Between a light barrier's post and the front of a long machine there is a gap of about 350 mm, through which an operator could step from the loading zone into the zone being cut; a low rail from the post has to bar it, 25 a year. It starts on the flat rear face of a 55 mm square steel post, 480 above the floor, points straight at the machine and must stay at least 50 clear of it; at its free end a 26 mm tube with a 3 wall joins it, rising back towards the post at 60 degrees to the rail. Someone may lean on the end with 500 N.

The joining tube is 26 by 3, so the rail takes the same tube, and the two meet in a mitre with matching walls. Stainless 304 needs no paint where shoes and bars rub it.

The angle between the tubes is 60 degrees, so the mitre runs at 30 degrees to the axis. The other end is sawn square and welded flat to the post. Measured on its axis the rail is 225 long. The mitre's tip reaches 22 further, to about 248 from the post, which leaves about 100 to the machine: clear of it, and too narrow to step through.

Leaning on the end bends the tube most at the post: 500 × 225 / 1,121 = 100 MPa, about half of what 304 bears before it yields. One saw with a swivelling head makes both cuts.

CAD program (CadQuery, mm):

```python
"""Fence bar. The origin is on the tube's axis at the mitre; the square end, which meets the post, is at y = -225, and z points up."""

import cadquery as cq

HOOP_WALL = 3
BRACE = 26
BRACE_OUT = 225
BRACE_ANGLE = 60

length = BRACE_OUT

tube = (
    cq.Workplane("XZ", origin=(0, -length, 0))
    .circle(BRACE / 2)
    .circle(BRACE / 2 - HOOP_WALL)
    .extrude(-(length + 2 * BRACE))
)

mitre = (
    cq.Workplane("XY")
    .transformed(rotate=(-BRACE_ANGLE / 2, 0, 0))
    .rect(6 * BRACE, 6 * BRACE)
    .extrude(2 * BRACE)
)

result = tube.cut(mitre)
```
